- Turns a spur gear once for every 22 turns of a hand-cranked worm, in a window operator.
- Datum: the gear's axis, and the top of the gear's toothed rim at z 0.
- Worm: steel, single start, left-hand, normal module 1.25, 20° pressure angle, 5° lead angle, 14.4 mm pitch diameter. Its axis passes 23.08 mm from the gear's axis at z 2 and slopes 35° to the wheel's plane.
- The gear carries a hexagon, 11.52 mm across flats, from z 0 to 4, with its corners turned to 12.3 mm diameter. Wheel and gear must turn as one.
- A thrust washer, 8 × 14 mm, lies at z 4.2. The roof over the teeth is at z 4.6.
- Torque: up to 23 N m, both ways.
- Greased, enclosed. Yearly need: 100,000.

The shaft's slope less the worm's lead angle gives teeth slanted by 30°, right-handed against the left-hand worm. Twenty-two teeth of module 1.25 then make a pitch diameter of 22 × 1.25 / cos 30° = 31.8 mm, which fits the 23.08 mm centre distance. The outside is 34.3 mm.

At 23 N m the teeth take 23 / 0.0159 = 1.45 kN, so the wheel is 16MnCr5, case-hardened to 58 HRC.

It is a plain disc 4 mm thick. That stays below the washer and lets the hob run straight through. The blank is stamped, the hexagon broached, then the teeth are hobbed.

The hexagonal hole is 11.50 mm across flats, a light press of 0.02 mm on the gear. Its corners have a 2 mm radius, which leaves about 0.2 mm beside the gear's turned corners, so only the flats touch.

The model, in CadQuery:

```python
"""Worm wheel."""

from math import acos, asin, atan, cos, degrees, pi, radians, sin, tan
import cadquery as cq

BACKLASH = 0.08
HOBBED_ROOT = (1.25, 0.3)
WORM_MODULE, WORM_PRESSURE, WORM_PITCH_D, WHEEL_TEETH = 1.25, 20, 14.4, 22
GEAR_T = 4
HEX_AF = 11.5
HEX_R = 2
SLOPE = 35
LEAD_ANGLE = degrees(asin(WORM_MODULE / WORM_PITCH_D))
HELIX = SLOPE - LEAD_ANGLE
WHEEL_R = WORM_MODULE * WHEEL_TEETH / 2 / cos(radians(HELIX))


def tooth_gap(teeth, module, pressure, helix=0, shift=0, foot=HOBBED_ROOT):
    """One involute gap, on the x axis."""
    pitch = module * teeth / 2 / cos(radians(helix))
    alpha = atan(tan(radians(pressure)) / cos(radians(helix)))
    base, root, out = pitch * cos(alpha), pitch + (shift - foot[0]) * module, pitch + (shift + 1.2) * module

    def flank(r):
        roll = acos(min(base / r, 1))
        angle = (pi / 2 - 2 * shift * tan(alpha)) / teeth + BACKLASH / 2 / pitch + tan(roll) - roll - tan(alpha) + alpha
        return r * cos(angle), r * sin(angle)

    side = [flank(root + (out - root) * k / 8) for k in range(9)]
    gap = (
        cq.Workplane("XY")
        .spline([(x, -y) for x, y in side])
        .lineTo(out + module, 0)
        .lineTo(*side[-1])
        .spline(side[::-1])
        .close()
        .extrude(-1)
        .edges("|Z")
        .edges("<X")
        .fillet(foot[1] * module)
    )
    return gap.faces(">Z").val()


twist = degrees(GEAR_T * tan(radians(HELIX)) / WHEEL_R)
origin, axis = cq.Vector(0, 0, 0), cq.Vector(0, 0, 1)

gap = tooth_gap(WHEEL_TEETH, WORM_MODULE, WORM_PRESSURE, HELIX)
gaps = [gap.rotate(origin, axis, 360 * k / WHEEL_TEETH - twist / 2) for k in range(WHEEL_TEETH)]
disc = cq.Face.makeFromWires(cq.Wire.makeCircle(WHEEL_R + WORM_MODULE, origin, axis))
section = disc.cut(*gaps).Faces()[0]

wheel = cq.Workplane(obj=cq.Solid.extrudeLinearWithRotation(section, origin, axis * GEAR_T, twist))
hexagon = cq.Workplane("XY").polygon(6, HEX_AF / cos(pi / 6)).extrude(GEAR_T).edges("|Z").fillet(HEX_R)

result = wheel.cut(hexagon)
```
